A forearm hangs on its own large bearing, and a hollow reducer behind it turns it. The reducer has a bearing too, and the two will never line up perfectly. Design the piece that couples them.

On the roll axis, the reducer's output face is Ø76, with twelve M4 threads on Ø57, the first at 0°. A ring on the forearm's side faces it from the front: Ø93 inside, Ø110 outside, eight M4 threads on Ø102, the first at 22.5°. The axial gap between the two faces will be set to suit your part. The inner screws bear on a Ø70 clamping ring, the outer ones on 9 mm washers. A bore of Ø116 surrounds everything, and a Ø35 hollow shaft ends just behind.

Torque is 52 N m continuous and 137 N m at peak, in both directions, without play. It runs dry, sealed from outside. One per arm, 1,000 a year.

Stiff in twist, soft in tilt: a thin flat ring does both. It is cut by laser from 0.5 mm stainless spring steel 301, which flexes without taking a set.

The outside is Ø112, 2 mm clear of the bore all round, and the Ø44 hole leaves the hollow shaft free. Twelve 4.5 mm holes on Ø57 and eight on Ø102 match the two faces.

Only the band between the Ø70 clamping ring and the Ø93 opening can flex, 11.5 mm wide. Where it bends backward, the Ø76 output face holds up its inner 3 mm. At its inner edge the peak torque gives 137,000 / (2π × 35² × 0.5) = 36 MPa in shear, so thin strip is enough, and thicker strip would only pass more tilt to the reducer.

At the rim each screw answers for 137 / 0.051 / 8 = 336 N. The clamped faces carry that by friction, so there is no play on reversing.

The part in CadQuery (millimetres):

```python
"""Drive disc."""

import cadquery as cq

CLEARANCE = {3: 3.4, 4: 4.5, 5: 5.5, 6: 6.6, 8: 9, 10: 11, 12: 13.5, 16: 18}

ROLL_OUT_CIRCLE, ROLL_OUT_SCREWS = 57, 12  # size 25
ROLL_ROOM = 116
DISC_CIRCLE, HUB_SCREWS, DRIVE_DISC_T = 102, 8, 0.5

result = (
    cq.Workplane("XY")
    .circle(ROLL_ROOM / 2 - 2)
    .circle(44 / 2)
    .extrude(DRIVE_DISC_T)
    .faces(">Z")
    .workplane(origin=(0, 0, 0))
    .polarArray(ROLL_OUT_CIRCLE / 2, 0, 360, ROLL_OUT_SCREWS)
    .hole(CLEARANCE[4])
    .polarArray(DISC_CIRCLE / 2, 22.5, 360, HUB_SCREWS)
    .hole(CLEARANCE[4])
)
```
